One end of a gantry robot's carriage needs closing, and the same piece has to carry two shock absorbers. Measure U outward from the beam's rail seat and V up from the beam's centre.

The carriage plate's end edge spans U 29 to 69 and V −170 to 250. It has M8 threads at U 49, V −95, −25, 25 and 215. Roller housings on both sides of the plate reach from U −7 to 105, and hands must be kept off their ends. The beam and its rails pass through: rails fill U 0 to 18, out to V ±104. Below V −105 the column heads come as near as U −10.

The absorbers, 32 mm across with M12 studs 14 mm long, point along the beam at U 45, V ±55. Each pushes with 2.8 kN. Nothing limits the outer side up to U 150. 60 a year.

The absorbers' line decides how strong this piece must be. At U 45 a 32 mm body covers U 29 to 61, so the plate's edge lies right behind it. The 2.8 kN goes straight through as compression and hardly bends anything. A flat plate 16 mm thick is enough, and it holds the 14 mm studs in through threads without their touching the carriage plate.

It is milled from 6061-T6 plate and anodised. The outline is a C from U −7 to 135, as high as the carriage, so both sets of housings are covered but for a strip at the rails. The notch for the beam stops at U 21 and V ±114, which leaves 3 mm in front of the rails and 10 mm beyond their tips. The housings on the beam's side begin at V ±96, so 18 mm of their ends stays bare in the notch, and only the robot's fence keeps fingers off it. That misses the brief. The notch's square ends must be recut to follow the rails' 45° flanks 3 mm clear, from V ±93 at U −7, round the tips and back to U 21; the slit that remains is too narrow for a finger. Its 6.5 mm corners let a 12 mm cutter run round without stopping. The lower lobe keeps 3 mm from the column heads.

Four M8 screws sit in counterbores 9 mm deep, with their heads below the face.

The model, in FreeCAD:

```python
"""Far cheek. x = -125 - U and y = V; z = 0 is the outer face, and z = 16 lies on the carriage plate's edge."""

import FreeCAD as App
import Part
from FreeCAD import Vector

CLEAR = {5: 5.5, 6: 6.6, 8: 9, 10: 11, 12: 13.5, 16: 17.5, 20: 24}
COUNTERBORE = {6: 11, 8: 14, 10: 18}
BEAM_W = 136
BEAM_X = -57
RAIL_T = 18
STOP_BUFFERS = [(-55, 45), (55, 45)]  # across, out from the beam
ABSORBER_STUD = (12, 14)
ROLLER_OUT = 20
HOUSING_T = 36
PLATE_BOTTOM = -170
PLATE_TOP = 250
PLATE_T = 40
SEAT_X = BEAM_X - BEAM_W / 2
PLATE_BACK = SEAT_X - RAIL_T / 2 - ROLLER_OUT
PLATE_FRONT = PLATE_BACK - PLATE_T
CHEEK_T, CHEEK_FRONT, CHEEK_NOTCH, CHEEK_NOTCH_H, CHEEK_R, CHEEK_BORE = 16, -260, -146, 114, 6.5, 9
CHEEK_BACK = PLATE_BACK + HOUSING_T
CHEEK_SCREWS = [(PLATE_FRONT + PLATE_T / 2, v) for v in (-95, -25, 25, 215)]


def outline(points, height):
    """A polygon, extruded; a third number rounds that corner."""
    corners = [Vector(p[0], p[1], 0) for p in points]
    solid = Part.Face(Part.makePolygon(corners + corners[:1])).extrude(Vector(0, 0, height))
    for x, y, r in (p for p in points if len(p) > 2):
        middle = Vector(x, y, height / 2)
        solid = solid.makeFillet(r, [e for e in solid.Edges if e.CenterOfMass.distanceToPoint(middle) < 0.001])
    return solid


def counterbored(x, y, d, depth):
    """Cutters for a screw hole through the cheek, its head sunk in the outer face."""
    return [
        Part.makeCylinder(CLEAR[d] / 2, CHEEK_T + 2, Vector(x, y, -1)),
        Part.makeCylinder(COUNTERBORE[d] / 2, depth + 1, Vector(x, y, -1)),
    ]


CHEEK_LOW = [(CHEEK_FRONT, PLATE_TOP, 8), (CHEEK_FRONT, PLATE_BOTTOM, 8), (CHEEK_BACK, PLATE_BOTTOM, 2), (CHEEK_BACK, -CHEEK_NOTCH_H, 2), (CHEEK_NOTCH, -CHEEK_NOTCH_H, CHEEK_R)]
FAR_CHEEK = CHEEK_LOW + [(CHEEK_NOTCH, CHEEK_NOTCH_H, CHEEK_R), (CHEEK_BACK, CHEEK_NOTCH_H, 2), (CHEEK_BACK, PLATE_TOP, 8)]
ABSORBER_TAPS = [(SEAT_X - out, v) for v, out in STOP_BUFFERS]

cheek = outline(FAR_CHEEK, CHEEK_T)
for x, y in CHEEK_SCREWS:
    for cutter in counterbored(x, y, 8, CHEEK_BORE):
        cheek = cheek.cut(cutter)
for x, y in ABSORBER_TAPS:
    cheek = cheek.cut(Part.makeCylinder(ABSORBER_STUD[0] / 2, CHEEK_T + 2, Vector(x, y, -1)))

result = cheek
Part.show(result)
```
